- Carries a drone's swinging aerial mast behind the body, and holds the radio receiver (about 20 x 20 mm).
- Datum: midway between two hexagon standoffs at x ±14, on the deck's top; y aft. The standoffs are 5 mm across flats and 22 mm tall, with another deck on top.
- The lower deck ends at y 9. M3 screws come up through it at (±5.5, 0).
- Mast pivot: an M3 screw across the drone at y 68.5, z -5.5. The mast's hub is 4 mm thick, with a rubber washer 1 mm thick on each side, to be squeezed by 0.2 each.
- The mast leans 15 degrees aft and swings 45 degrees either way, to stops.
- The mast's tongue is 5 mm thick. With the mast upright, and angles taken from aft upward, the front edge of its neck runs at 49 degrees, 3 mm ahead of the pivot; the step from its hub (radius 4) to its heel (radius 5.8) is at 230 degrees.
- A thin aerial lead runs from the video transmitter in the bay to the mast.
- A battery plug slides in from aft above y 12.5; its flange reaches down to z 9.8. The plate it screws to hangs behind the upper deck, at y 9.5 to 12.5, down to z 12.
- The side panels' ears ring the two standoffs at z 19.6 to 21.6, with holes 8.3 mm wide that want something 8 mm thick to sit on.
- Worst load: 30 N at the pivot.
- 1,500 a year.

Tray, boom and fork in one piece call for a moulding, and the overhang calls for stiffness: PA6 with 30 % glass.

Behind the deck's edge the tray's side walls do most of the work. At y 12 they are 2.1 mm thick and 9.4 tall, so 30 N gives 30 x 56.5 / (2 x 2.1 x 9.4²/6) = 27 MPa, not counting the floor. The rim is lowered there to clear the plug's flange by 0.4.

Sleeves round the standoffs are 22.05 mm tall, so the upper deck nips them. Two heat-set M3 inserts hold the foot.

The fork is 5.6 mm wide at the pivot: 4 of hub and two washers at 0.8. A lead-in round its mouth squeezes the washers as the mast enters. The slot's flanks are the stops. One cheek has a flat for the screw head, the other a pocket for the nut.

The boom is hollow from below. The lead leaves the tray by a notch, crosses a bar in the hollow and passes under the hinge; slots in the tray take a cable tie.

The part in CadQuery (millimetres):

```python
"""Tail bracket, in the drone's coordinates: the brief's datum is at (0, 110, 21)."""

import math
import cadquery as cq

FOOT_H = 10.5
ARM_T = 7.5
PLATE_T = 3
POST_L = 22
MIDDLE_Z = FOOT_H + ARM_T
DECK_Z = MIDDLE_Z + PLATE_T
M3_CLEAR = 3.2
DRAFT = 1
SLIP = 0.1
CLEAR = 0.4
TAIL_POST = (14, 110)
BRACKET_SCREW = (5.5, TAIL_POST[1])
POST_FLATS = 5
POST_HOLE = POST_FLATS + 2 * SLIP
SLEEVE_D, SLEEVE_DRAFT, SLEEVE_NIP = 8, 0.2, 0.05  # the tail bracket's sleeves, which the top plate clamps down
APRON_Y = 121
APRON_T = 3
PLUG_Z = 38.7
PLUG_FLANGE_H, PLUG_TRAVEL = 15.8, 16  # the bracket's rim is lowered for the flange, so that the plug slides in from aft
PIVOT, MAST_LEAN, MAST_SWING = (178.5, 15.5), 15, 45
BOSS_R = 6
TONGUE_T = 5
NECK_W = 6
NECK_ANGLE = 49
HUB_R = 4
HUB_T = 4
HEEL_ANGLE = 230
WASHER_T = 1
WASHER_SQUEEZE = 0.2
FORK_W = HUB_T + 2 * (WASHER_T - WASHER_SQUEEZE)  # at the pivot
CHEEK_X, SPOT_D, FORK_TOP, FORK_REACH, FORK_DRAFT, FORK_LEAD = 5, 6.8, 10, 8.5, 0.6, 0.5  # the fork round the mast's tongue
PIVOT_NUT_X, PIVOT_NUT_FLATS = 4.8, 5.7  # pocket for an ISO 10511 M3 nut
BOOM_SIDE = [(104, DECK_Z), (104, 32.5), (143, 32.5), (172, 29.3)]
BOOM_BELLY = [(171, 11.3), (157, 17.5), (141, DECK_Z)]
BOOM_PLAN = [(13.5, 105, 0), (13.5, 141, 6), (6, 166, 6), (6, 190, 0)]
BOOM_WALL = 2
LEAD_W, LEAD_EXIT, LEAD_EXIT_Z = 3, (167, 171), 15.3
LEAD_EYE, LEAD_EYE_Z = [(5.6, 160, 0.4), (4.8, 163, 0.4)], 18
TIE_AT, TIE_SLOT = (2.5, 134), (3.4, 1.5)  # for a cable tie that takes the pull off the transmitter's plug
TRAY = [(LEAD_W / 2, 104, 0), (LEAD_W / 2, 114.5, 1), (9, 114.5, 1), (11.2, 116.5, 1), (11.2, 140, 1), (LEAD_W / 2, 140, 0.5), (LEAD_W / 2, 143, 0.5)]  # for the radio receiver
INSERT_D = 4
INSERT_CORE = 5
INSERT_BOSS = 6
BOOM_HOLLOW = [(10.4, 142, 1), (3.8, 165, 1), (3.8, 168, 1)]
NOSE_POCKET, NOSE_FLOOR = [(3.7, 169.7, 0.8), (3.7, 174.8, 0.8)], 21.2


def both(points):
    """Places on the left side and their twins on the right."""
    return [(side * x, y) for x, y in points for side in (1, -1)]


def whole(half):
    """A symmetric outline from its left half."""
    return half + [(-x, y, r) for x, y, r in half[::-1] if x]


def polar(r, angle):
    return r * math.cos(math.radians(angle)), r * math.sin(math.radians(angle))


def outline(corners, z):
    """A wire at that level through corners (x, y, radius)."""
    points = [cq.Vector(x, y, 0) for x, y, _ in corners]
    face = cq.Face.makeFromWires(cq.Wire.makePolygon(points, close=True))
    for point, (_, _, radius) in zip(points, corners):
        if radius:
            corner = min(face.Vertices(), key=lambda v: (v.Center() - point).Length)
            face = face.fillet2D(radius, [corner])
    return face.outerWire().moved(cq.Location((0, 0, z)))


def hexagon(flats, stretch=0):
    """Corners of a hexagon with its flats across x, drawn out along y."""
    side = flats / 2 * math.tan(math.radians(30))
    return whole([(0, -2 * side - stretch / 2, 0.4), (flats / 2, -side - stretch / 2, 0.4), (flats / 2, side + stretch / 2, 0.4), (0, 2 * side + stretch / 2, 0.4)])


def grown(corners, by):
    """The corners of an anticlockwise outline, moved out by that much."""
    moved = []
    for before, (x, y, r), after in zip(corners[-1:] + corners[:-1], corners, corners[1:] + corners[:1]):
        a = cq.Vector(y - before[1], before[0] - x, 0).normalized()
        b = cq.Vector(after[1] - y, x - after[0], 0).normalized()
        way = (a + b) * (1 / (1 + a.dot(b)))
        moved.append((x + way.x * by, y + way.y * by, r and max(r + math.copysign(1, a.cross(b).z) * by, 0)))
    return moved


def drafted(corners, z0, z1, angle):
    """A prism on an anticlockwise outline at z0 that narrows toward z1."""
    narrow = grown(corners, -abs(z1 - z0) * math.tan(math.radians(angle)))
    return cq.Workplane(obj=cq.Solid.makeLoft([outline(corners, z0), outline(narrow, z1)], True))


def leaning(half, z0, z1, lean):
    """The section (x, z) of a wall of that half width at z0 whose faces lean in by that angle toward z1."""
    top = half - abs(z1 - z0) * math.tan(math.radians(lean))
    return [(-half, z0), (half, z0), (top, z1), (-top, z1)]


def at_pivot(points):
    return [(PIVOT[0] + y, PIVOT[1] + z) for y, z in points]


def neck_edge(angle, along):
    """A point on the front edge of the mast's neck, when the neck points at that angle."""
    (a, b), (c, d) = polar(NECK_W / 2, angle + 90), polar(along, angle)
    return a + c, b + d


BOOM_NOSE = at_pivot([polar(BOSS_R, 48), polar(BOSS_R, -100)])


def across(points, half):
    """A prism on a side view (y, z), reaching that far to either side."""
    return cq.Workplane("YZ", origin=(-half, 0, 0)).polyline(points).close().extrude(2 * half)


def pivot_disc(r, x, length):
    """A cylinder on the pivot's axis, from x toward +x."""
    return cq.Workplane("YZ", origin=(x, *PIVOT)).circle(r).extrude(length)


def boom_side(half):
    return across(BOOM_SIDE + BOOM_NOSE + BOOM_BELLY, half).union(pivot_disc(BOSS_R, -half, 2 * half))


def fork_slot():
    """The room that the mast's tongue sweeps; its two flanks are the stops."""
    far, up, heel = 4 * BOSS_R, NECK_ANGLE - MAST_LEAN + MAST_SWING, polar(FORK_REACH, HEEL_ANGLE - MAST_LEAN - MAST_SWING)
    sweep = at_pivot([(0, 0), neck_edge(up, 0), neck_edge(up, far), (far, far), (far, -far), (heel[0] - 0.5, -far), heel])
    half = FORK_W / 2 - FORK_TOP * math.tan(math.radians(FORK_DRAFT))
    room = (
        cq.Workplane("XZ", origin=(0, PIVOT[0] + far, 0))
        .polyline(leaning(half, PIVOT[1] + FORK_TOP, PIVOT[1] - far, -FORK_DRAFT))
        .close()
        .extrude(2 * far)
    )
    return across(sweep, TONGUE_T).union(pivot_disc(HUB_R + CLEAR, -TONGUE_T, 2 * TONGUE_T)).intersect(room)


def fork_mouth():
    """The lead-in round the cheeks' aft rim, which squeezes the washers as the mast goes in."""
    inner, outer = (FORK_W / 2 - FORK_LEAD, BOSS_R - 2 * FORK_LEAD), (FORK_W / 2 + 2 * FORK_LEAD, BOSS_R + FORK_LEAD)
    return (
        cq.Workplane("XZ", origin=(0, *PIVOT))
        .polyline([(side * x, -r) for side, (x, r) in ((1, inner), (1, outer), (-1, outer), (-1, inner))])
        .close()
        .revolve(120, (0, 0, 0), (1, 0, 0))
    )


def lead_eye(floor):
    """The window in the boom's roof, down to that level."""
    return drafted(whole(LEAD_EYE), BOOM_SIDE[1][1], floor, DRAFT)


def boom_hollow():
    """Open below, but for the bar that the aerial's lead lies on."""
    low, under = PIVOT[1] - BOSS_R, [(y, z - BOOM_WALL) for y, z in BOOM_SIDE[1:]]
    return (
        drafted(whole(BOOM_HOLLOW), low, BOOM_SIDE[1][1], DRAFT)
        .intersect(across(under + [(under[-1][0], 0), (under[0][0], 0)], 2 * BOOM_PLAN[0][0]))
        .union(drafted(whole([(LEAD_W / 2, y, 0) for y in LEAD_EXIT]), low, LEAD_EXIT_Z, DRAFT))
        .cut(lead_eye(low))
    )


def placed(shape, places, z):
    """Copies of a solid at those places on that level."""
    return cq.Workplane("XY").newObject([shape.moved(cq.Location((x, y, z))) for x, y in places])


def sleeve_bores():
    bore = drafted(hexagon(POST_HOLE + 2 * SLEEVE_DRAFT), 0, POST_L + SLEEVE_NIP, math.degrees(math.atan(SLEEVE_DRAFT / POST_L)))
    return placed(bore.val(), both([TAIL_POST]), DECK_Z)


def pivot_nut_pocket(depth):
    corner_r = PIVOT_NUT_FLATS / 2 / math.cos(math.radians(30))
    return (
        cq.Workplane("YZ", origin=(-PIVOT_NUT_X - depth, 0, 0))
        .polyline(at_pivot([polar(corner_r, angle) for angle in range(30, 390, 60)]))
        .close()
        .extrude(depth)
    )


top = BOOM_SIDE[1][1]
width = 2 * BOOM_PLAN[0][0]
sleeve = cq.Solid.makeCone(SLEEVE_D / 2 + SLEEVE_DRAFT, SLEEVE_D / 2, POST_L + SLEEVE_NIP)
tie_slots = cq.Workplane("XY", origin=(0, 0, DECK_Z)).pushPoints(both([TIE_AT])).slot2D(*TIE_SLOT, 90).extrude(BOOM_WALL)
screw_bore = cq.Solid.makeCylinder(INSERT_D / 2, INSERT_BOSS)
core_bore = cq.Solid.makeCone(INSERT_CORE / 2, INSERT_CORE / 2 + SLIP, top - DECK_Z - INSERT_BOSS)
front, rim = APRON_Y + APRON_T / 2 - CLEAR, PLUG_Z - PLUG_FLANGE_H / 2 - CLEAR

result = (
    drafted(whole(BOOM_PLAN), PIVOT[1] - BOSS_R - 1, top + 1, DRAFT)
    .intersect(boom_side(width))
    .union(placed(sleeve, both([TAIL_POST]), DECK_Z))
    .cut(sleeve_bores())
    .cut(drafted(whole(TRAY), top, DECK_Z + BOOM_WALL, DRAFT))
    .cut(tie_slots)
    .cut(boom_hollow())
    .cut(lead_eye(LEAD_EYE_Z))
    .cut(drafted(whole(NOSE_POCKET), top, NOSE_FLOOR, DRAFT))
    .cut(fork_slot())
    .cut(fork_mouth())
    .cut(pivot_disc(M3_CLEAR / 2, -width / 2, width))
    .cut(pivot_disc(SPOT_D / 2, CHEEK_X, BOOM_WALL))
    .cut(pivot_nut_pocket(BOOM_WALL))
    .cut(placed(screw_bore, both([BRACKET_SCREW]), DECK_Z))
    .cut(placed(core_bore, both([BRACKET_SCREW]), DECK_Z + INSERT_BOSS))
    .cut(across([(front - 1, top), (front, rim), (front + PLUG_TRAVEL, rim), (front + PLUG_TRAVEL + 1, top)], width))
)
```
